- Closes the rod end of a 16 mm air cylinder and houses the rod's seal. Datum: the cover's outer face, 3.4 mm inside the cylinder body.
- Seat: 17 mm bore, narrowing to 16 mm in a 30 degree cone that starts 13.3 mm in.
- An air port enters from the side, 9.6 mm in and up to 4.2 mm across. Its air must reach the chamber behind the cover. The port serves two cylinders side by side: in the first, air must also pass round the cover to a 3.5 mm hole opposite the port, which feeds the second.
- An 8 mm rod passes through; it is guided by a separate bush.
- That bush plugs the cover's outer end with a spigot 11.94 mm across and 3 mm long. It holds an 8 x 12 x 2.5 mm lip seal.
- An O-ring, 14 x 1.5 mm, seals against the seat.
- 0.7 MPa, proof 1.05 MPa. A circlip beyond the bush takes the thrust.
- 4,000 a year.

The port opens into the side of the cover, so the cover has to seal outside it and let air past inside it. All of its forms but two flats are round, and I turn it from 6061-T6 in one chucking, mill the flats and anodise it.

From the outer face inward come an O-ring groove 14.6 mm across, which leaves 1.2 mm for the 1.5 mm cord, then a waist 14 mm across from 6.5 to 12 mm, in front of the port. Two flats, 14.4 mm apart, carry the air on to the chamber.

The inner end is coned like the seat, which stops the cover on its way in, so the length is 14 mm. The seal's recess is 12 mm across and 6 mm deep: 5.5 mm for seal and spigot, and 0.5 mm spare. The rod hole is 8.2 mm, so the cover never rubs on the rod.

The part in build123d (millimetres):

```python
"""Rod cover."""

from math import radians, tan
from build123d import *

BORE_D = 16
EDGE = 0.3
LEAD_IN = 30  # degrees from the axis, on the cones of cover and seat
SEAT_D = 17
SEAT_STEP = (SEAT_D - BORE_D) / 2
COVER_D, COVER_L, COVER_FLANGE, COVER_HOLE = 16.92, 14, 6.5, 8.2
WAIST_D, WAIST_L, COVER_FLAT_AF = 14, 5.5, 14.4  # the air's way from the port, round the cover and past its seat
GLAND_D, GLAND_H = 12, 6
ORING_GROOVE_D, ORING_GROOVE_W, COVER_GROOVE_AT = 14.6, 2, 2
SIDES = (-1, 1)  # of the axis, with a flat on each
DOWN = (0, 0, -1)
FOOT = (Align.CENTER, Align.CENTER, Align.MIN)


def outline(corners):
    """A sketch through corners (u, v), or (u, v, radius) where they are rounded."""
    with BuildSketch() as sketch:
        Polygon(*[c[:2] for c in corners], align=None)
        for u, v, radius in (c for c in corners if len(c) == 3):
            fillet(sketch.vertices().sort_by_distance((u, v, 0))[0], radius)
    face = sketch.sketch.face()
    return face if face.normal_at().Z > 0 else -face


def half_section(*corners):
    """The section of a round piece on the z axis, through corners (diameter, z)."""
    return Plane.XZ * outline([(c[0] / 2, *c[1:]) for c in corners])


def ring_section(inner, outer, start, width):
    return half_section((inner, start), (outer, start), (outer, start + width), (inner, start + width))


def facing(way, points):
    """Places on a face that looks this way."""
    return Locations(*[Plane(p, z_dir=way) for p in points])


def drill_point(d):
    return d / 2 / tan(radians(59))


def lead_in(wide, narrow):
    """The length of a lead-in cone between two diameters."""
    return (wide - narrow) / 2 / tan(radians(LEAD_IN))


def hole(*steps, point=False, mouth=EDGE):
    """Cuts a hole of steps (diameter, depth) with a chamfered mouth at each current place."""
    first, (last, floor) = steps[0][0], steps[-1]
    corners, top = [(0, 0), (first + 2 * mouth, 0)], mouth
    for d, depth in steps:
        corners += [(d, -top), (d, -depth)]
        top = depth
    corners.append((0, -floor - point * drill_point(last)))
    add(Solid.revolve(half_section(*dict.fromkeys(corners)), 360, Axis.Z), mode=Mode.SUBTRACT)


with BuildPart() as cover:
    revolve(half_section((0, 0), (COVER_D - 2 * EDGE, 0), (COVER_D, EDGE), (COVER_D, COVER_L - lead_in(SEAT_D, BORE_D)),
                         (COVER_D - 2 * SEAT_STEP, COVER_L), (0, COVER_L)), Axis.Z)
    revolve(ring_section(ORING_GROOVE_D, SEAT_D, COVER_GROOVE_AT, ORING_GROOVE_W), Axis.Z, mode=Mode.SUBTRACT)
    revolve(ring_section(WAIST_D, SEAT_D, COVER_FLANGE, WAIST_L), Axis.Z, mode=Mode.SUBTRACT)
    with Locations([(0, s * (COVER_FLAT_AF + SEAT_D) / 2, COVER_FLANGE + WAIST_L) for s in SIDES]):
        Box(SEAT_D, SEAT_D, COVER_L, align=FOOT, mode=Mode.SUBTRACT)
    with facing(DOWN, [(0, 0, 0)]):
        hole((GLAND_D, GLAND_H), (COVER_HOLE, COVER_L), mouth=SEAT_STEP)

result = cover.part
```
